At each end of a rover, a sloping flap on the removable body comes down over an open box that holds the motors. Fine sand and dew must be kept out of the gap.

The flap is 304 mm wide. Measured up the slope from its lower edge, it faces a crosswise metal edge, 2.8 mm wide, centred at 7.6 mm. Two side edges, each 3 mm wide with inner faces 294 mm apart, run on up to about 75 mm. The gap between flap and edges is 2 mm. The upper end opens into the body and needs no seal. The body is lifted off only for major repairs, and 80 seals a year are needed.

The edges to be sealed form a U, so the seal is a U as well, cut in one piece. Separate strips would leave two butt joints at the lower corners, where sand thrown up by the wheels arrives.

Soft foam, 3 mm thick, closes to the 2 mm gap. A squeeze of one third follows small errors of bent and welded sheet without pushing the body up.

Each limb is 12 mm wide against edges of about 3 mm. The crosswise edge then lands with 6 mm of foam below it and 3 mm above, and the side edges have 2 mm outside and 7 mm inside. The limbs run 75 mm up the slope. Inner corners have a 6 mm radius, so the foam doesn't tear there when it is peeled off its backing.

It is laser-cut from self-adhesive sheet and stuck to the flap, so it comes away with the body and leaves the edges free to wipe.

CAD program (FreeCAD, mm):

```python
"""Skirt gasket. Under the flap, on the two side edges and the crosswise edge; x runs up the slope from the flap's lower edge."""

import FreeCAD as App
import Part
from FreeCAD import Vector

THIN = 2
FOAM_T, LAP = 3, 2  # gasket foam, and the gap that squeezes it by a third
TRAY_Y = 150
BODY_Y = TRAY_Y + LAP + THIN
SKIRT_GASKET_L = 75
SKIRT_GASKET_W = 12

wide = 2 * (BODY_Y - THIN)
gasket = Part.makeBox(SKIRT_GASKET_L, wide, FOAM_T, Vector(0, -wide / 2, 0))

opening_w = wide - 2 * SKIRT_GASKET_W
opening = Part.makeBox(SKIRT_GASKET_L, opening_w, FOAM_T, Vector(SKIRT_GASKET_W, -opening_w / 2, 0))
upright = [e for e in opening.Edges if e.BoundBox.ZLength > FOAM_T / 2]
opening = opening.makeFillet(6, upright)

result = gasket.cut(opening)
Part.show(result)
```
